- Job: outer body of a drive-to-cable adapter. It joins two connector housings, carries the pull between them and is the hand grip.
- Datum: cable sockets' stop face, y = 0, positive toward the drive; heights from the middle plane.
- Cable housing: 42.7 wide, 4 high, to y = 3.4. Grooves 33 wide, 0.4 deep, at y = 1.4 to 2.4, top and bottom.
- Covered circuit block: 35.5 × 3.4, y = 3.4 to 9. On the +x side it steps in to x = 17.3 from y = 5.9 to 9. In this step a gate stub, from the middle plane to 0.8 below it, may reach x = 17.75 at y = 6.45 to 8.45.
- Drive housing: 34.6 × 4, y = 9 to 15; the same grooves at y = 11.5 to 12.5. Beyond y = 15 it has guide posts, 40.4 across and 1.8 high, which need backing.
- Bracket: two M2.5 screws, 40.5 apart, at y = 7.7.
- Room: 55 wide, 7 thick. Label: 28 × 5.
- Load: 40 N along y.
- Surroundings: 40 °C air plus 12 K of self-heating; UL 94 V-0.
- 200,000 a year.

The body must grip two housings without play, so I mould it round them. Rigid PVC is V-0 as it is and bears 60 °C, against 52 °C here.

The melt fills the housings' grooves. At 40 N they bear 40 / (2 × 33 × 0.4) = 1.5 MPa.

A thickness of 6.2 mm puts 1.1 mm of skin over the housings. The label panel, 30 × 6 mm and 0.2 mm deep on both flats, leaves 0.9 mm where it crosses the drive housing.

The mould parts at half height, with 1.5° of draft both ways. The screw holes are 3 mm at the parting and widen outward, so two core pins can meet there. Ears of 3.7 mm radius leave about 2 mm outside each hole. Toward the circuit block the wall is just under 1 mm.

Behind the guide posts the body narrows to about 37 mm, so ribs of the posts' own outline, 40.4 × 1.8 mm, run back to the ears and take the posts' thrust.

CAD program (FreeCAD, mm):

```python
"""Body. Here y = 0 is its cable-side face, 1 mm from the brief's datum: y here is the brief's y less 1."""

from math import radians, sqrt, tan

import FreeCAD as App
import Part
from FreeCAD import Vector

BODY_W, BODY_L, BODY_H = 45, 14, 6.2
NECK_W, NECK_END_W = 37, 36.4
EAR_SPAN, EAR_Y, EAR_R, HOLE_D = 40.5, 6.7, 3.7, 3
PANEL_W, PANEL_L, PANEL_R, PANEL_Y, PANEL_DEPTH = 30, 6, 1, 7.1, 0.2
BODY_DRAFT, BODY_EDGE, BODY_CORNER = 1.5, 0.2, 0.4
HOUSING_H = 4
LEAD_IN = 0.3
FLANGE_L, LOCK_L, LOCK_DEPTH, LOCK_W = 1, 1, 0.4, 33  # grooves in which the body grips the flanges
PLUG_W, PLUG_FACE = 42.7, -1
PLUG_REAR = 2.4
LUG_L = 2.5
SOCKET_REAR = 8
BLOCK_W = 34.6
COVER_L = 1.5
POST_SPAN, POST_H = 40.4, 1.8
COVER_END = SOCKET_REAR + COVER_L
BOARD_FRONT = 3.6
INNER_W, INNER_H, INNER_GATE_W, INNER_GATE_H = 35.5, 3.4, 2, 0.8
GATE_SINK, INNER_GATE = (INNER_W - BLOCK_W) / 2, Vector(BLOCK_W / 2, (PLUG_REAR + LUG_L + SOCKET_REAR) / 2, 0)
BOARD_L = SOCKET_REAR - BOARD_FRONT


def both_sides(half):
    """A symmetric outline from the points of its right half."""
    return half + [(-x, y) for x, y in reversed(half)]


def box_behind(y, width, length, height, x=0, z=0):
    """A box that runs back from y, centred on x and z."""
    return Part.makeBox(width, length, height, Vector(x - width / 2, y, z - height / 2))


def edges_along(shape, axis):
    return [e for e in shape.Edges if abs(e.tangentAt(e.FirstParameter).dot(axis)) > 0.99]


def arc(start, centre, end):
    """The shorter arc from start to end."""
    outward = (start + end) * 0.5 - centre
    outward.normalize()
    return Part.Arc(start, centre + outward * (start - centre).Length, end).toShape()


def lock_grooves(y):
    return [
        box_behind(y, LOCK_W, LOCK_L, LOCK_DEPTH, z=z)
        for z in ((HOUSING_H - LOCK_DEPTH) / 2, (LOCK_DEPTH - HOUSING_H) / 2)
    ]


def plug_blank():
    """The base of the plug housing, without its hollows."""
    blank = box_behind(PLUG_FACE, PLUG_W, PLUG_REAR - PLUG_FACE, HOUSING_H)
    return blank.cut(lock_grooves(PLUG_REAR - FLANGE_L - LOCK_L))


def receptacle_blank():
    """The rear block of the receptacle housing, without its hollows."""
    blank = box_behind(SOCKET_REAR, BLOCK_W, BODY_L - SOCKET_REAR, HOUSING_H)
    return blank.cut(lock_grooves(COVER_END + FLANGE_L))


def inner_blank():
    blank = box_behind(PLUG_REAR, INNER_W, SOCKET_REAR - PLUG_REAR, INNER_H)
    # The gate is sunk in a step in the circuit block's side, so that its vestige doesn't thin the body's wall at the screw hole
    step = box_behind(PLUG_REAR + LUG_L, 2 * GATE_SINK, BOARD_L, INNER_H, x=INNER_W / 2)
    return blank.cut(step)


# The upper half, drafted from the parting; the rear face shuts square on the receptacle
shoulder = EAR_Y + EAR_R
side, ear_x = BODY_W / 2, EAR_SPAN / 2
# The fillet between side and ear: its centre is (side + BODY_CORNER, root_y)
reach = EAR_R + BODY_CORNER
root_y = EAR_Y - sqrt(reach**2 - (side + BODY_CORNER - ear_x) ** 2)
inset = BODY_H / 2 * tan(radians(BODY_DRAFT))


def body_outline(inset, z):
    """The outline of the body with its ears, moved in by inset."""
    # The fillet meets the ear at (meet_x, meet_y)
    meet_x = ear_x + (side + BODY_CORNER - ear_x) * (EAR_R - inset) / reach
    meet_y = EAR_Y + (root_y - EAR_Y) * (EAR_R - inset) / reach
    points = both_sides([
        (side - BODY_CORNER, inset),
        (side - inset, BODY_CORNER),
        (side - inset, root_y),
        (meet_x, meet_y),
        (ear_x, shoulder - inset),
    ])
    centres = both_sides([(side - BODY_CORNER, BODY_CORNER), (side + BODY_CORNER, root_y), (ear_x, EAR_Y)])
    p = [Vector(x, y, z) for x, y in points]
    c = [Vector(x, y, z) for x, y in centres]
    return Part.Wire([
        arc(p[0], c[0], p[1]),
        Part.makeLine(p[1], p[2]),
        arc(p[2], c[1], p[3]),
        arc(p[3], c[2], p[4]),
        Part.makeLine(p[4], p[5]),
        arc(p[5], c[3], p[6]),
        arc(p[6], c[4], p[7]),
        Part.makeLine(p[7], p[8]),
        arc(p[8], c[5], p[9]),
        Part.makeLine(p[9], p[0]),
    ])


body = Part.makeLoft([body_outline(0, 0), body_outline(inset, BODY_H / 2)], True, True)

# The neck runs on past its front end, into the ears; its rear end is square
neck_l, lean = BODY_L - shoulder, (NECK_W - NECK_END_W) / 2


def neck_outline(inset, z):
    """The outline of the neck, with its sides moved in by inset."""
    dx = inset * sqrt(neck_l**2 + lean**2) / neck_l
    points = both_sides([(NECK_W / 2 + lean - dx, shoulder - neck_l), (NECK_END_W / 2 - dx, BODY_L)])
    return Part.makePolygon([Vector(x, y, z) for x, y in points + points[:1]])


neck = Part.makeLoft([neck_outline(0, 0), neck_outline(inset, BODY_H / 2)], True, True)
body = body.fuse(neck).removeSplitter()
top = max(body.Faces, key=lambda face: face.CenterOfMass.z)
body = body.makeFillet(BODY_EDGE, top.Edges)

# Screw holes
for x in (-EAR_SPAN / 2, EAR_SPAN / 2):
    body = body.cut(Part.makeCone(HOLE_D / 2, HOLE_D / 2 + inset, BODY_H / 2, Vector(x, EAR_Y, 0)))

# Label panel
panel = Part.makeBox(
    PANEL_W, PANEL_L, PANEL_DEPTH, Vector(-PANEL_W / 2, PANEL_Y - PANEL_L / 2, BODY_H / 2 - PANEL_DEPTH)
)
panel = panel.makeFillet(PANEL_R, edges_along(panel, Vector(0, 0, 1)))
body = body.cut(panel)
body = body.fuse(body.mirror(Vector(0, 0, 0), Vector(0, 0, 1)))  # the underside is like the top

# Ribs that back the guide posts
ribs = box_behind(shoulder - BODY_EDGE, POST_SPAN, BODY_L - shoulder + BODY_EDGE, POST_H)
ribs = ribs.makeChamfer(LEAD_IN, edges_along(ribs, Vector(0, 1, 0)))
body = body.fuse(ribs).removeSplitter()

inside = plug_blank().fuse([receptacle_blank(), inner_blank()])
body = body.cut(inside)

# The melt closes round the vestige of the circuit block's gate
gate = Part.makeBox(
    GATE_SINK, INNER_GATE_W, INNER_GATE_H, INNER_GATE - Vector(0, INNER_GATE_W / 2, INNER_GATE_H)
)
result = body.cut(gate).removeSplitter()
Part.show(result)
```
